- A small ledge on the tail of a rocking suspension arm. A spring presses it down, and it meets a rubber stop at each end of the swing.
- Datum: a fixed upright post, 18 mm in diameter, whose axis stands 32 mm out from the arm's flat steel face.
- Spring round the post: 50 mm outside, 42 inside, 149 to 289 N.
- Stops on the post, above and below: rings 36 mm outside.
- The swing shifts the ledge up to 1.9 mm sideways against the post.
- The drive tyre, on the same arm, comes within 35 mm of the post's axis.
- Worst load 1.8 kN, when the loaded robot stands on its tyres alone.
- Yearly need: 120.

The load hangs 32 mm off the arm, so the weld edge decides the thickness. With 8 mm S235, 56 mm wide, it sees 1800 x 32 / (56 x 8² / 6) = 96 MPa.

The blank is laser-cut, with its free end rounded to 28 mm about the post, which leaves 7 mm to the tyre. A 24 mm hole gives the post 3 mm all round, more than the 1.9 mm shift, and still leaves a ring 6 mm wide for the stops to press on.

The spring has to stay centred while the ledge tilts. It stands in a milled pocket 51 mm in diameter and 2 mm deep, with 0.5 mm of play round it and a small chamfer at the rim. The pocket begins 6.5 mm from the arm, so the weld edge keeps its full thickness.

The part in FreeCAD (millimetres):

```python
"""Tail seat. Its edge x = 0 is welded to the arm's tail. The spring stands in its pocket."""

import FreeCAD as App
import Part
from FreeCAD import Vector

ARM_X = 238
ARM_T = 12
TAIL_X = 282
SEAT_W = 56
SEAT_T = 8
SEAT_HOLE = 24
SPRING_D = 50
SPRING_PLAY = 1
SEAT_AT, SEAT_POCKET = (TAIL_X - ARM_X - ARM_T, 0), (SPRING_D + SPRING_PLAY, 2)
SEAT_CHAMFER = 0.5


def rims(part, d, *heights):
    """The round edges of one diameter at these heights."""
    rounds = [e for e in part.Edges if isinstance(e.Curve, Part.Circle)]
    return [e for e in rounds if abs(2 * e.Curve.Radius - d) < 1e-3 and any(abs(e.Curve.Center.z - z) < 1e-3 for z in heights)]


x, y = SEAT_AT
r = SEAT_W / 2
sides = Part.makePolygon([Vector(x, r, 0), Vector(0, r, 0), Vector(0, -r, 0), Vector(x, -r, 0)])
end = Part.Arc(Vector(x, -r, 0), Vector(x + r, 0, 0), Vector(x, r, 0)).toShape()
seat = Part.Face(Part.Wire(sides.Edges + [end])).extrude(Vector(0, 0, SEAT_T))

seat = seat.cut(Part.makeCylinder(SEAT_HOLE / 2, SEAT_T + 2, Vector(x, y, -1)))
seat = seat.cut(Part.makeCylinder(SEAT_POCKET[0] / 2, SEAT_POCKET[1] + 1, Vector(x, y, SEAT_T - SEAT_POCKET[1])))
seat = seat.makeChamfer(SEAT_CHAMFER, rims(seat, SEAT_POCKET[0], SEAT_T))

result = seat
Part.show(result)
```
